This is the payload floor of a small four-wheeled field rover. Positions are from the point midway between the wheels, x to the right and y forward.

- Payloads of up to 275 kg in all bolt on from above with M8 screws on a 100 mm grid. Nobody can reach a nut underneath.
- It rests on six pads, 60 × 90 mm, centred at x = ±350 and y = −250, 200 and 612. Each has two M8 threads, 20 mm fore and aft of its centre.
- The brackets of two mast stays share the four foremost screws.
- The drive units swing up past it at x = ±405. A lid that must lift off ends at y = −315.
- Outdoor use in sand and dust. Four are needed a year.

The pads stand 700 mm apart across the rover, so the deck works as a wide strip over that span. With 2.7 kN spread evenly, the moment is 236 N m. An 8 mm plate 1010 mm long, less the nine holes on its midline, sees about 24 MPa on average and sags about 4 mm. At 6 mm it would sag more than twice as much.

Eight millimetres also gives an M8 screw one diameter of thread, so the grid is tapped straight into the plate: 63 holes, from x = −300 to 300 and y = −200 to 600. Twelve 9 mm clearance holes meet the pads.

At 800 mm wide it stays 5 mm clear of the drive units on each side. It is laser-cut from 6061-T6, and the grid is drilled and tapped in a jig. It is then anodised with the threads masked.

The model, in build123d:

```python
"""Deck."""

from build123d import *

CLEAR = {3: 3.4, 4: 4.5, 5: 5.5, 6: 6.6, 8: 9, 10: 11, 12: 13.5}
WINDOW_R = 12
FRAME_W = 800
STERN_Y, BOW_Y, ARM_W, STERN_DEPTH = -510, 700, 100, 200
ARM_X = (FRAME_W - ARM_W) / 2
PAD_SCREWS = 40
PAD_Y = (-250, 200, 612)
DECK_T, DECK_REAR_Y = 8, STERN_Y + STERN_DEPTH
DECK_GRID = [(x, y) for x in range(-300, 301, 100) for y in range(-200, 601, 100)]  # M8 payload holes
CUT = Mode.SUBTRACT


def grid(dx, dy):
    return [(x * dx / 2, y * dy / 2) for x in ((-1, 1) if dx else (0,)) for y in ((-1, 1) if dy else (0,))]


DECK_SCREWS = [(s * ARM_X, y + dy) for y in PAD_Y for s in (-1, 1) for _, dy in grid(0, PAD_SCREWS)]
size = (FRAME_W, BOW_Y - DECK_REAR_Y)
thickness = DECK_T
corner = 6
holes = {CLEAR[8]: DECK_SCREWS, 8: DECK_GRID}
window = None
middle = (0, (BOW_Y + DECK_REAR_Y) / 2)

with BuildPart() as part:
    with BuildSketch():
        with Locations(middle):
            RectangleRounded(*size, corner)
        if window:
            RectangleRounded(*window, WINDOW_R, mode=CUT)
        for diameter, points in holes.items():
            with Locations(*points):
                Circle(diameter / 2, mode=CUT)
    extrude(amount=thickness)

result = part.part
```
